A servo motor slides on an aluminium plate to tension its belt. This part takes the motor's four screws from the far side and slides along with it.

- Motor screws: four M5 on a 70 mm circle, at 45° to the sides. They stand 5.5 mm out of the pocket floor.
- Pocket for the part: 65.5 mm along the slide, 62.5 mm across, 5.5 mm deep, corners R6.
- The motor's pulley has a Ø42 rim. To fit the belt, the rim is lifted into the pocket and moved 6.5 mm off centre along the slide, with this part lying loose there.
- Nobody can hold a nut in there while the screws are tightened.
- At peak torque the belt pulls with about 200 N.
- Dry air. 360 a year.

Four loose nuts would each need holding, so I put all four threads in one plate. At 62 mm square it can't turn in a pocket 62.5 mm wide, and it still slides lengthwise.

The threads settle the material. Only 5.5 mm of screw arrives, and 5 mm of S235 gives an M5 thread one diameter deep, which I trust more in steel than in aluminium.

The bore comes from fitting the belt. The rim has to go 6.5 mm aside, and the plate itself can follow by 1.75 mm, so the bore must be at least 42 + 2 × 4.75 = 51.5 mm. I make it 52. That leaves 6.5 mm of steel between bore and threads, and 3.75 mm outside them.

The outline and bore are laser-cut, the threads drilled and tapped in a jig, and the plate is tumbled and zinc-plated.

The part in CadQuery (millimetres):

```python
"""Nut plate."""

import cadquery as cq

NUT_PLATE_W, NUT_PLATE_T, NUT_PLATE_R, NUT_PLATE_BORE = 62, 5, 6, 52  # takes the motor's screws and slides with it; the pulley's rim goes aside in its bore while the belt is put on
MOTOR_CIRCLE = 70
MOTOR_HOLES = [(x, y) for x in (-MOTOR_CIRCLE / 8 ** 0.5, MOTOR_CIRCLE / 8 ** 0.5) for y in (-MOTOR_CIRCLE / 8 ** 0.5, MOTOR_CIRCLE / 8 ** 0.5)]

plate = (
    cq.Workplane("XY")
    .box(NUT_PLATE_W, NUT_PLATE_W, NUT_PLATE_T, centered=(True, True, False))
    .edges("|Z")
    .fillet(NUT_PLATE_R)
    .faces(">Z")
    .workplane(origin=(0, 0, NUT_PLATE_T))
    .hole(NUT_PLATE_BORE)
    .pushPoints(MOTOR_HOLES)
    .hole(5)
)

result = plate
```
